Seedling mats move down a sloping platform on rubber belts. We need the rollers that these belts run on. In each lane a roller carries two belts, 68 wide, with their middles 70 either side of the lane's middle. The belts' inner faces are made for a 50 mm roller, and each pulls on it with 80 N. The shaft is 20 mm tube with a 6 mm cross hole at the lane's middle, which takes a 45 long spring pin. Bearings leave 108 to each side of that middle. The belts must not slip when soaked. The rollers turn by up to about 35 degrees at a time. Each machine has twelve, so 12,000 a year.

Wet rubber on a smooth roller slips, so the surface needs grooves along its length. An extruded profile brings them for nothing: 24 flutes, 1 mm deep, on a 50 mm round. Turning and milling 12,000 rollers would cost far more than the die. In 6063-T6 the roller also stands the water unpainted.

Solid bar would be heavy, so the profile has four chambers between a hub and a rim. The four spokes between them are nearly 10 wide. The 6 mm cross hole is drilled along one pair, so the pin sits in solid metal with about 2 mm on each side, and its 45 mm length ends below the surface.

I saw the profile to 208, the width over both belts, which leaves 4 mm to the bearings at each end. The bore slides on the shaft as extruded. An extruded bore of this size can come out about 0.2 too small, so at 20.13 across its flats, only 0.13 over the shaft, some rollers would not go on. It is therefore 20.4 across its flats, and the tightest still has about 0.2 of play; the belts won't notice the extra slack.

CAD program (FreeCAD, mm):

```python
"""Feed roller."""

import math
import FreeCAD as App
import Part
from FreeCAD import Vector


def radial(radius, angle):
    return radius * math.cos(math.radians(angle)), radius * math.sin(math.radians(angle))


BELT_X_IN_LANE = 70
BELT_W = 68
ROLLER = {"outline": [radial(25 - (k % 3 == 2), 5 * k) for k in range(72)],  # fluted, to grip when wet
          "holes": [[radial(10.29, 15 * k) for k in range(24)], *[[radial(r, a + 90 * k) for r, a in ((13, 22), (22, 13), (22, 34), (22, 56), (22, 77), (13, 68), (13, 45))] for k in range(4)]]}  # the bore, 20.4 across its flats, slides on as extruded


def prism(corners, start, end):
    """The face through corners (x, y), extruded along z."""
    points = [Vector(x, y, start) for x, y in corners]
    face = Part.Face(Part.makePolygon(points + points[:1]))
    return face.extrude(Vector(0, 0, end - start))


def cross_hole(z, d, reach=45):
    return Part.makeCylinder(d / 2, 2 * reach, Vector(-reach, 0, z), Vector(1, 0, 0))


start, end = -BELT_X_IN_LANE - BELT_W / 2, BELT_X_IN_LANE + BELT_W / 2
roller = prism(ROLLER["outline"], start, end)
roller = roller.cut([prism(h, start, end) for h in ROLLER["holes"]])
result = roller.cut(cross_hole(0, 6))

Part.show(result)
```
